To select a wavelength, our monochromator turns two gratings together on one motor shaft. This part holds them. Heights are from the bench below; the shaft's axis is the other datum.

Each grating is 20 x 20 mm and 6 thick. Their centres are 21 and 54 mm up, and their front faces must lie on the axis, with the grooves parallel to it. Light comes and goes at the front.

The shaft is 5 mm thick and reaches down to 66 mm. Its flat lies 2 mm from the centre, on the gratings' front side.

Behind the axis, 15 mm up, an inductive sensor of 2 mm range has its face at 19.5 mm. It must respond at the zero position; work is done 8 to 38° from there, in steps of 0.018°.

The wall behind is 24 mm from the axis, a baffle in front 20 mm, and the ceiling is at 84 mm. Each instrument has two monochromators, so we need 800 a year.

If the two gratings stood at slightly different angles, they would pass different wavelengths. So both sit in one piece, milled from 25.4 x 19.05 mm 6061-T6 bar, 71 mm long, and anodised black.

The recesses are cut to 6 mm behind the axis, which puts the faces of the 6 mm gratings on it. They run out at both sides, so each is a straight pass of the cutter. Between them stays a web from 31 to 44 mm. One edge of each grating rests against it, and that squares the grooves to the shaft.

The solid top has a 5.02 mm bore for the shaft, and an M3 set screw from the front presses on the flat.

At the back, 15 mm up, a reamed hole takes a 4 mm steel pin. Standing 5.5 mm proud, it passes the sensor at about 1 mm. The bar's corners turn at 18.2 mm radius: they clear wall and baffle, but past 28° one comes within 2 mm of the sensor, which the search for zero must allow for.

With its recesses alone, the bar could neither be fixed to the shaft nor carry its pin, so it has three holes. The bore goes 16 mm down from the top, through 15.5 mm of metal into the upper recess, and the shaft fills 14 mm of it. The M3 thread, 73 mm up, runs from the front into the bore. The hole for the 12 mm long pin is reamed to 3.98 mm through the 7.05 mm thick back. The pin sits 6.5 mm deep in it, which keeps its inner end 0.55 mm clear of the grating.

CAD program (OpenSCAD, mm):

```openscad
// Grating holder. Recessed, so that the gratings' faces lie on the motor's axis; the web between them squares their grooves.

$fn = 96;
eps = 0.01;

SLITS_Z = [21, 54];
GRATING_T = 6;
HOLDER = [25.4, 19.05, 9, 80];  // bar, then the heights of its foot and top
GRATING = 20;
GRATING_SEATS = [
    [HOLDER[2] - 2, SLITS_Z[0] + GRATING / 2],
    [SLITS_Z[1] - GRATING / 2, SLITS_Z[1] + GRATING / 2 + 0.5]
];
SHAFT_BORE = [5.02, 16];  // diameter, depth from the top
SET_SCREW = [3, 73];  // M3 thread, drawn at its outer diameter; height
PIN_HOLE = [3.98, 15];  // reamed diameter, height

width = HOLDER[0];
depth = HOLDER[1];
bottom = HOLDER[2];
top = HOLDER[3];

module block(x0, x1, y0, y1, z0, z1) {
    translate([x0, y0, z0])
        cube([x1 - x0, y1 - y0, z1 - z0]);
}

difference() {
    block(-width / 2, width / 2, -GRATING_T, depth - GRATING_T, bottom, top);
    for (seat = GRATING_SEATS)
        block(-width, width, -GRATING_T - eps, GRATING_T, seat[0], seat[1]);
    // Bore for the motor's shaft, down into the upper recess
    translate([0, 0, top - SHAFT_BORE[1]])
        cylinder(d = SHAFT_BORE[0], h = SHAFT_BORE[1] + eps);
    // Set screw, from the front into the bore
    translate([0, 0, SET_SCREW[1]])
        rotate([90, 0, 0])
            cylinder(d = SET_SCREW[0], h = GRATING_T + eps);
    // Pin for the sensor, through the back
    translate([0, depth - GRATING_T + eps, PIN_HOLE[1]])
        rotate([90, 0, 0])
            cylinder(d = PIN_HOLE[0], h = depth - 2 * GRATING_T + 2 * eps);
}
```
